On a walking trainer, a carriage climbs a post on two guide blocks. We need the side piece that joins those blocks to the carriage's front plate and its deck.

Datum: the front plate's rear face (x = 0, rearward positive) and the deck's underside (z = 0).

- Blocks: centres at x = 122, z = −42 and −242; each has four M5 threads, 6 mm deep, at ±16 mm in x and ±18 mm in z. Their mounting faces lie in one upright plane.
- Front plate: 140 mm high from z = 0 down; M6 screws at z = −25, −70 and −120.
- Deck: M6 screws at x = 37, 82 and 132.
- A moving plate passes the lower block's screws 18 mm inboard of the blocks' faces.
- The post's rear face is at x = 147; stay ahead of it.

Each block pushes fore or aft with up to 2,600 N. Yearly need: 60.

The 18 mm of room settles the thickness. A 12 mm plate with 1 mm deep counterbores lets the M5 heads stand 4 mm proud and leaves 2 mm to the passing plate. The 11 mm left under the heads puts a 16 mm screw 5 mm into the blocks' threads.

The lower block hangs on a leg 46 mm wide, below the front plate's area. Its 2,600 N acts 106 mm under the leg's root: 276 N m on 12 × 46² / 6 = 4,230 mm³, or 65 MPa. 6061-T6 carries that easily. The inner corner has an 8.5 mm radius.

Front and top edges take M6 threads, 20 and 16 mm deep, in the middle of the thickness, so plate and deck bolt straight on without angles. A 50 × 80 mm window lightens the middle. Milling from plate gives the flat block face; the edges are then drilled and tapped.

CAD program (FreeCAD, mm):

```python
"""Carriage cheek.

x runs rearward, y up and z outboard. The brief's datum lies at x = 58, y = 70;
the blocks' faces meet the cheek at z = 6.
"""

import FreeCAD as App
import Part
from FreeCAD import Vector

X, Y, Z = Vector(1, 0, 0), Vector(0, 1, 0), Vector(0, 0, 1)


def grid(us, vs):
    return [(u, v) for u in us for v in vs]


CLEAR = {3: 3.4, 4: 4.5, 5: 5.5, 6: 6.6, 8: 9, 10: 11}
COUNTERBORE = {3: 6.5, 4: 8, 5: 10, 6: 11, 8: 15}
POST_X = 370
POST_D = 50
POST_REAR = POST_X + POST_D / 2
BLOCK_Z, BLOCK_HOLES = (948, 1148), grid((-16, 16), (-18, 18))
BLOCK_GRIP = 11
SLEEVE_D = 8
CHEEK_FLOAT = 2
WIDTH_X = 190
WIDTH_Z = 1120
PLATE_X, PLATE_T, PLATE_H = 38, 20, 140
CHEEK_T = 12
CHEEK_BOLTS = (-50, 0, 45)
CHEEK_RELIEF = 8  # only for the other side's cheek (floats = True), whose lower edge and window lie this much higher
DECK_Z = PLATE_H / 2
DECK_BOLTS = (95, 140, 190)


def holes(part, points, way, d, depth):
    return part.cut([Part.makeCylinder(d / 2, depth, Vector(*point), -way) for point in points])


def counterbored(part, points, way, screw, head_depth, depth):
    part = holes(part, points, way, CLEAR[screw], depth)
    return holes(part, points, way, COUNTERBORE[screw], head_depth)


floats = False

front, rear, blocks, foot = PLATE_X + PLATE_T, POST_REAR - 2 - WIDTH_X, POST_X - WIDTH_X, BLOCK_Z[0] - WIDTH_Z - 30
screws = [(blocks + x, z - WIDTH_Z + y, -CHEEK_T / 2) for z in BLOCK_Z for x, y in BLOCK_HOLES]
relief = CHEEK_RELIEF if floats else 0

side = [(front, relief - 66), (blocks - 23, relief - 66), (blocks - 23, foot), (rear, foot), (rear, DECK_Z), (front, DECK_Z)]
wire = Part.makePolygon([Vector(x, y, -CHEEK_T / 2) for x, y in side + side[:1]])
cheek = Part.Face(wire).extrude(Z * CHEEK_T)
corners = [
    e for e in cheek.Edges
    if abs(e.CenterOfMass.x - (blocks - 23)) < 1e-4 and abs(e.CenterOfMass.z) < 1e-4
]
cheek = cheek.makeFillet(8.5, corners)  # the leg's inner corner, and the front corner at its foot

window = Part.makeBox(50, 80, CHEEK_T, Vector(118 - 25, relief - 8 - 40, -CHEEK_T / 2))
window = window.makeFillet(15, [e for e in window.Edges if abs(e.CenterOfMass.z) < 1e-4])
cheek = cheek.cut(window)

if floats:
    cheek = cheek.cut(Part.makeBox(50, 600, CHEEK_FLOAT, Vector(blocks - 25, -300, -CHEEK_T / 2)))
    cheek = holes(cheek, screws, -Z, SLEEVE_D, CHEEK_T)
else:
    cheek = counterbored(cheek, screws, -Z, 5, CHEEK_T - BLOCK_GRIP, CHEEK_T)
cheek = holes(cheek, [(front, y, 0) for y in CHEEK_BOLTS], -X, 6, 20)
cheek = holes(cheek, [(x, DECK_Z, 0) for x in DECK_BOLTS[:2 if floats else 3]], Y, 6, 16)

result = cheek
Part.show(result)
```
